- A drone's folded arm, a 50 mm round tube, lies in an open plastic clip. This part keeps it there while the drone is carried or driven, and lets it go when pulled.
- It sits in a pocket of the clip's jaw: 8 mm square, open on one side. Datum: the pocket's floor.
- As the tube leaves, its surface passes 12.1 mm from the floor, measured on the pocket's axis. That surface is tilted 19° to the floor.
- Wanted pull to free the arm: 50 to 90 N, by hand, several times a day.
- Sun, ozone, crop chemicals, 0 to 40 °C.
- 8,000 a year.

The part must yield, spring back and stand weather, so it is moulded in EPDM, at 80 Shore A.

It is 13.5 mm long from the pocket's floor, so its tip stands 1.4 mm in the tube's way on the axis. As the tube's surface is tilted, the near edge of the 4.4 mm flat tip is pressed in by 2.2 mm. I estimate a pull of about 70 N, still to be tested.

The rear 8 mm is a square block that fills the pocket and gives flat faces for glue. The front 5.5 mm is a round nose, 7.2 mm across, which leaves 0.4 mm to the pocket's walls. The rubber can bulge and lean there; a square nose would be shut in and much stiffer. A bevel round the tip lets the tube ride on from either side.

The model, in OpenSCAD:

```openscad
// Clip buffer. 80 Shore A. The tube presses its nose in by 2.2 mm as it passes, with a pull of about 70 N, and stays behind it.
// The nose's tip lies on z = 0, and the face on the pocket's floor on z = 13.5.

$fn = 96;

BUFFER_W = 8;
BUFFER_L = 13.5;
BUFFER_NOSE = 5.5;

eps = 0.01;

module rounded_square(width, radius) {
    offset(r = radius)
        square(width - 2 * radius, center = true);
}

// A square prism with round corners, full width at the top; draft narrows it on the way down.
module pad(width, radius, top, bottom, draft) {
    lean = (top - bottom) * tan(draft);
    hull() {
        translate([0, 0, top - eps])
            linear_extrude(eps)
                rounded_square(width, radius);
        translate([0, 0, bottom])
            linear_extrude(eps)
                rounded_square(width - 2 * lean, radius);
    }
}

// The nose reaches into the pad by eps.
module nose() {
    rotate_extrude()
        polygon([
            [0, 0], [2.2, 0], [3.5, 1.3], [3.6, BUFFER_NOSE],
            [3.6, BUFFER_NOSE + eps], [0, BUFFER_NOSE + eps]
        ]);
}

union() {
    nose();
    pad(BUFFER_W, 0.8, BUFFER_L, BUFFER_NOSE, 0.5);
}
```
